- Needed: 40 a year, for a small walking robot whose joints must stay visible.
- The part stands across the robot under its deck, stiffens it, and holds a cross bar that steadies two legs.
- Datum: underside of the deck, on the centre line.
- Deck: 104 mm wide, 3 thick, with two slots 8.4 x 6.8 mm centred 14 mm to each side.
- Cross bar: its upper face lies 16 mm below the deck. At 44 mm to each side an M2 screw comes up through it and reaches 8.5 mm above that face.
- The screws are tightened to 0.07 N m, which clamps with 175 N. They are undone whenever a leg is changed.
- Load at the bar, 17.5 mm below the deck: 16 N sideways or 15 N fore and aft.
- Sheet thickness may vary by a tenth.

Repeated tightening would wear and split threads cut into the edge of a clear sheet, so I let the screw pull on a square steel nut instead. The rib is 6 mm acrylic, laser-cut with an arched window for each nut, then drilled on edge.

Under each nut a 5 mm ledge is only pressed. The nut's top lies 6.2 mm above the bar, within the screw's 8.5, and the window is high enough for the tip. Its 4.3 mm width stops a 4 mm nut from turning, and small round reliefs take the sharp corners out of the seat.

Two lugs, 15 mm wide, reach down 16 mm to the bar; between them the rib is 5 mm deep. A fore-and-aft load bends a lug at the deck to 15 x 17.5 / 90 = 2.9 MPa.

Two 8 mm tenons place the rib in the deck. They are 2.8 high, just short of the upper face, and are cemented. So is the rib's whole upper edge, which holds the lugs at the deck: on the tenons alone, the 5 mm web beside them would bend to 15 x 26 / 30 = 13 MPa. The 2.2 mm screw holes are centred on the sheet as it comes, leaving 1.9 mm each side.

The part in build123d (millimetres):

```python
"""Rib. Its two lugs carry a hip bar, and each has an arched window for the nut."""

from build123d import *

THICK = 6
M2_CLEAR = 2.2
LEAD_IN = 0.4
TENON_H = 2.8  # ends just short of the deck's other face
RIB_W, RIB_H, LUG_W, LUG_H = 103, 5, 15, 16
RIB_TENON, RIB_TENON_X = 8, 14
LUG_X = (RIB_W - LUG_W) / 2
NUT_AF, NUT_T = 4, 1.2  # DIN 562 M2
LEDGE_H, NUT_WINDOW = 5, (NUT_AF + 0.3, 5)  # its sides keep the nut from turning, and its arch keeps it within the screw's reach
NUT_RELIEF = 2  # rounds off the corners beside the nut's seat
NUT_SEAT = LEDGE_H - LUG_H
TOE_R = 0.8
RISING = (Align.CENTER, Align.MIN)
FALLING = (Align.CENTER, Align.MAX)


def row(ways, pitch):
    return [((k - (ways - 1) / 2) * pitch, 0) for k in range(ways)]


def tenon(x, width, way=1, y=0):
    """Outline of a tenon with a lead-in, standing on the edge at y; way is 1 up or -1 down."""
    half, tip = width / 2, y + way * TENON_H
    rim = [(half, y), (half, tip - way * LEAD_IN), (half - LEAD_IN, tip)]
    return [(x + u, v) for u, v in rim + [(-u, v) for u, v in reversed(rim)]][::way]


def rib_outline():
    with BuildSketch() as outline:
        Rectangle(RIB_W, LUG_H, align=FALLING)
        with Locations((0, -RIB_H)):
            Rectangle(RIB_W - 2 * LUG_W, LUG_H, align=FALLING, mode=Mode.SUBTRACT)
        fillet(outline.vertices().group_by(Axis.Y)[1], THICK / 2)
        fillet(outline.vertices().group_by(Axis.Y)[0], TOE_R)
        for side in (-1, 1):
            Polygon(*tenon(side * RIB_TENON_X, RIB_TENON), align=None)
    return outline.sketch


plain, (width, height) = rib_outline(), NUT_WINDOW
with BuildPart() as rib:
    with BuildSketch():
        add(plain)
        with Locations((-LUG_X, NUT_SEAT), (LUG_X, NUT_SEAT)):
            Rectangle(width, height - width / 2, align=RISING, mode=Mode.SUBTRACT)
            with Locations((0, height - width / 2)):
                Circle(width / 2, mode=Mode.SUBTRACT)
            with Locations(*row(2, NUT_AF + NUT_RELIEF)):
                Circle(NUT_RELIEF / 2, mode=Mode.SUBTRACT)
    extrude(amount=THICK)
    with Locations(*[Plane((side * LUG_X, -LUG_H, THICK / 2), z_dir=(0, -1, 0)) for side in (-1, 1)]):
        Hole(M2_CLEAR / 2, LEDGE_H + NUT_T)  # centred on the sheet as it comes

result = rib.part
```
